Between a vacuum pump and its suction cups, a glass lifter needs a small reserve of vacuum that also catches the water the cups draw in. One chamber goes on each side of a steel mast, against a face 150 mm wide with corners rounded to 16 mm; the mast leans back 12 degrees. Volume should be at least 1.5 litres, at up to 0.8 bar below atmosphere. The pump's hose arrives from the front and the cups' hose leaves to the rear, both on G1/8 fittings, and the water must be easy to let out. It stands in the rain. We build 120 a year. Separate plates will close the ends.

Standard rectangular tube already has four airtight walls and a flat side to lie on the mast, so only the ends need closing. I take 60 x 140 x 4 mm in S235, whose rounded corners lie beside the mast's and leave a groove for the weld along each edge. A mean length of 255 mm gives 1.7 litres. At 0.8 bar the wide wall sees about 44 MPa, taken as a strip clamped at its edges. The 4 mm wall also holds four turns of a G1/8 thread, so no bosses are needed. One drilling through both narrow walls, 165 mm above the foot, makes the front and rear hose ports. They face each other across 132 mm, and with nothing between them water could shoot from the cups' hose straight into the pump's. So a steel strip 40 wide, 3 thick and 70 mm long is welded upright by one long edge to the inside of the outer wall, midway between the ports and centred on their height. It stops the jet, and leaves 12 mm beside it for the air. It goes in after the drilling, which would pierce it, and before the roof. A second drilling, 9 mm above the foot, makes two drains; with the mast's lean the rear one lies lowest. The top is sawn at 45 degrees, with its low side outward.

CAD program (build123d, mm):

```python
"""Vacuum chamber.

z runs up along the mast, from zero at the height of the boom's pivot, 470 above the chamber's foot.
x and y start on the tube's own axis: +x points away from the mast, and y runs fore and aft.
"""

from build123d import *

CHAMBER_W, CHAMBER_DEPTH, CHAMBER_FOOT, CHAMBER_TOP, CHAMBER_PORT = 60, 140, -470, -215, -305
CHAMBER_DRAIN = CHAMBER_FOOT + 9
BAFFLE = (40, 3, 70)  # width, thickness, height
G18 = 9.73
AFT = (0, 1, 0)


def rod(d, start, way, length):
    """A cylinder: a boss where it is added, a hole where it is taken away."""
    return Solid.make_cylinder(d / 2, length, Plane(origin=start, z_dir=way))


def cut(*solids):
    add(list(solids), mode=Mode.SUBTRACT)


def hollow_bar(w, h, wall, z0, z1, holes=()):
    """Cold-formed rectangular tube along z."""
    with BuildPart() as piece:
        with BuildSketch(Plane.XY.offset(z0)):
            RectangleRounded(w, h, 2 * wall)
            RectangleRounded(w - 2 * wall, h - 2 * wall, wall, mode=Mode.SUBTRACT)
        extrude(amount=z1 - z0)
        if holes:
            cut(*holes)
    return piece.part


ports = [rod(G18, (0, -CHAMBER_DEPTH, z), AFT, 2 * CHAMBER_DEPTH) for z in (CHAMBER_PORT, CHAMBER_DRAIN)]
with BuildPart() as chamber:
    add(hollow_bar(CHAMBER_W, CHAMBER_DEPTH, 4, CHAMBER_FOOT, CHAMBER_TOP + CHAMBER_W, ports))
    # A strip between the hose ports, welded to the outer wall after they are drilled
    with Locations((CHAMBER_W / 2 - 4, 0, CHAMBER_PORT)):
        Box(*BAFFLE, align=(Align.MAX, Align.CENTER, Align.CENTER))
    split(bisect_by=Plane((0, 0, CHAMBER_TOP), z_dir=(1, 0, 1)), keep=Keep.BOTTOM)

result = chamber.part
```
